- Seals the end of a drone's battery case against its lid, to IP67. Each case has two ends alike: 8,000 pieces a year.
- Datum: the centre of the case's end; x across, y along.
- Case: an extruded aluminium shell of 108 × 180 mm with corners of 10 mm radius and a wall of about 2.2 mm. In the middle of each short side a hollow rail stands out, from x = -4.5 to 4.5, as far as y = ±97. Its hollow joins the inside.
- Lid: the same outline, also over the rails' ends.
- Four 4.2 mm screws at x = ±46, y = ±82 pull the lid down until 0.8 mm is left between the faces.
- The battery gets warm, is washed down, and is opened only for repair.

The joint is flat, so I chose a flat ring; a moulded profile would need a groove that the sawn shell doesn't have. I cut it from 0.5 mm silicone rubber sheet, and it is bonded to case and lid with neutral-cure silicone sealant, 0.15 mm thick on each face. Together they fill the gap of 0.8 mm.

A ring of 1 mm EPDM, squeezed to 0.8 mm instead of bonded, would miss IP67: along the long sides the screws stand 164 mm apart, and the lid would bow between them. At 20% solid EPDM pushes back with about 1 MPa, which on two walls of 2.2 mm makes 4.4 N/mm. The lower lid is a PC-ABS tray 12 mm deep, with 2.2 mm walls and five ribs along it: I is about 3,700 mm⁴ and E 2,300 MPa. That load would bow it by 5 × 4.4 × 164⁴ / (384 × 2,300 × 3,700) = 4.9 mm, and the whole squeeze is only 0.2 mm, so midway the ring would lie loose.

The bond seals without squeeze and fills the saw's unevenness; a repair takes a new ring. The screws are drawn while the sealant is wet, and only until 0.8 mm is left, so that they don't press it out. The battery stays dry until the sealant has cured.

The ring is 4 mm wide. It covers the 2.2 mm wall and leaves nearly 2 mm inside for a gasket laid slightly askew. At the short sides it runs out over the rails to y = 97, because their hollows would otherwise let water in.

Each screw passes through a 4.5 mm hole with a land of 11.5 mm round it. The lands join the ring, so the piece stays whole when it is picked up, and they seal the screw ports as well.

The model, in OpenSCAD:

```openscad
// Battery gasket.

$fn = 96;

CLEAR_4 = 4.5;  // clearance hole

GASKET_T = 0.5;  // silicone rubber sheet; 0.15 of silicone sealant on each face fills the gap of 0.8
BATTERY_PLAN = [108, 180];
BATTERY_PLAN_R = 10;
BATTERY_PORTS = [[46, 82], [46, -82], [-46, 82], [-46, -82]];
BATTERY_RAIL = [4.5, 97];
BATTERY_RAIL_R = 1;
RIM = 4;
LAND = 3.5;

module oblong(size, r) {
    offset(r = r)
        square([size[0] - 2 * r, size[1] - 2 * r], center = true);
}

module pegs(spots, d) {
    for (spot = spots)
        translate(spot)
            circle(d = d);
}

// A ring between two outlines, with a land round each screw.
module flat_gasket(screws, hole, land = 2) {
    linear_extrude(GASKET_T)
        difference() {
            union() {
                difference() {
                    union() {
                        oblong(BATTERY_PLAN, BATTERY_PLAN_R);
                        oblong(2 * BATTERY_RAIL, BATTERY_RAIL_R);
                    }
                    offset(delta = 0)
                        oblong([BATTERY_PLAN[0] - 2 * RIM, BATTERY_PLAN[1] - 2 * RIM], BATTERY_PLAN_R - RIM);
                }
                pegs(screws, hole + 2 * land);
            }
            pegs(screws, hole);
        }
}

flat_gasket(BATTERY_PORTS, CLEAR_4, LAND);
```
